We need a hollow shaft for a precise direct-drive joint, 6,000 a year. Measured from its output face, two steel bearings of 20 mm bore sit at 7.5 to 14.5 and 33.5 to 40.5. Between them a keyed rotor hub brings 0.58 N m through a 2 x 2 x 10 mm key. An M20 x 1 nut, 3.5 mm high, clamps the stack from behind. A glass code disc with a 36.06 mm bore and 1.5 mm thick sits at 2.5. A slip ring, 12.5 mm across with a 13.5 x 1.5 mm lip at its rear end, goes in from behind and fills 8 to 34; its leads run out at both ends. The driven part has a 16 mm pilot hole, four M3 screws on a 28 mm circle and a 2.5 mm dowel at 14 mm radius. A fixed strip crosses behind the shaft at 45. The worst bending is 34 N m, from -20 to 50 °C.

Shaft and bearings must grow together, or the preload changes with the weather, so this is stainless steel 420. It is turned from both ends, and both bearing seats are then ground in one holding.

The slip ring sets the bore at 12.6 mm, opened to 13.6 from the rear as far as 32.5, where its lip stops. At the front bearing the 20 mm tube carries about 32 N m, which gives 48 MPa. The keyway is 1.2 mm deep and leaves 2.5 mm of wall.

At the output end a 42 mm flange backs the code disc, which is centred on a 36 mm step. The M3 threads go through flange and step, 6 mm in all. A shoulder of 23.8 mm bears on the inner ring only. A short 16 mm pilot centres the driven part, and the dowel fixes its angle. The rear end stops at 44.5, half a millimetre from the strip.

The part in CadQuery (millimetres):

```python
"""Joint shaft."""

import math
import cadquery as cq

DRILL_POINT = 140
BEARING_D = 20
FRONT_BEARING_Z = 7.5
PILOT_D, PILOT_LONG = 16, 2  # centres the driven part
DISC_RIM_D, OUTPUT_D, OUTPUT_THICK = 42, 36, 6
OUTPUT_CIRCLE, OUTPUT_DOWEL_D = 28, 2.5
OUTPUT_SCREW_D = 3
ABUTMENT_D = 23.8
SHAFT_END = 44.5
WIRE_BORE = 12.6  # seats the slip ring, and passes its leads
KEY_B = 2  # width
KEY_H = 2  # height
KEY_L = 10  # length over the round ends
KEY_DEEP, KEY_Z = 1.2, 24.5
DISC_Z = 2.5
RING_Z = 8
RING_LONG = 26
RING_LIP = (13.5, 1.5)

RING_END = RING_Z + RING_LONG
RING_SEAT, RING_LIP_BORE = RING_END - RING_LIP[1], RING_LIP[0] + 0.1

SHAFT_FRONT = [(WIRE_BORE / 2, -PILOT_LONG), (PILOT_D / 2 - 0.015, -PILOT_LONG), (PILOT_D / 2 - 0.015, 0), (DISC_RIM_D / 2, 0)]
SHAFT_OUTSIDE = [(DISC_RIM_D / 2, DISC_Z), (OUTPUT_D / 2, DISC_Z), (OUTPUT_D / 2, OUTPUT_THICK), (ABUTMENT_D / 2, OUTPUT_THICK),
                 (ABUTMENT_D / 2, FRONT_BEARING_Z), (BEARING_D / 2, FRONT_BEARING_Z), (BEARING_D / 2, SHAFT_END)]
SHAFT_INSIDE = [(RING_LIP_BORE / 2, SHAFT_END), (RING_LIP_BORE / 2, RING_SEAT), (WIRE_BORE / 2, RING_SEAT)]

shaft = (
    cq.Workplane("XZ")
    .polyline(SHAFT_FRONT + SHAFT_OUTSIDE + SHAFT_INSIDE)
    .close()
    .revolve(360, (0, 0, 0), (0, 1, 0))
)
shaft = shaft.faces("<Z").edges(cq.selectors.RadiusNthSelector(-1)).chamfer(0.4)
shaft = (
    shaft.edges("%CIRCLE")
    .filter(lambda e: e.Center().z > DISC_Z + 0.1 and e.radius() > OUTPUT_D / 2 - 0.1)
    .chamfer(0.4)
)
shaft = shaft.faces(">Z").edges(cq.selectors.RadiusNthSelector(-1)).chamfer(0.7)
shaft = shaft.faces(">Z").edges(cq.selectors.RadiusNthSelector(0)).chamfer(0.4)

# output screws
screws = (
    cq.Workplane("XY")
    .polarArray(OUTPUT_CIRCLE / 2, 45, 360, 4)
    .circle(OUTPUT_SCREW_D / 2)
    .extrude(OUTPUT_THICK)
)

# output dowel: reamed over a deeper drilled hole
ream_r, ream_deep = (OUTPUT_DOWEL_D - 0.02) / 2, 3.7
drill_r, drill_deep = 2.3 / 2, ream_deep + 0.6
drill_tip = drill_deep + drill_r / math.tan(math.radians(DRILL_POINT / 2))
dowel = (
    cq.Workplane("XZ", origin=(OUTPUT_CIRCLE / 2, 0, 0))
    .polyline([(0, -0.6), (ream_r, -0.6), (ream_r, ream_deep), (drill_r, ream_deep), (drill_r, drill_deep), (0, drill_tip)])
    .close()
    .revolve(360, (0, 0, 0), (0, 1, 0))
)

# keyway, DIN 6885
keyway = (
    cq.Workplane("YZ", origin=(BEARING_D / 2 - KEY_DEEP, 0, KEY_Z))
    .slot2D(KEY_L, KEY_B, 90)
    .extrude(KEY_H)
)

result = shaft.cut(screws).cut(dowel).cut(keyway)
```
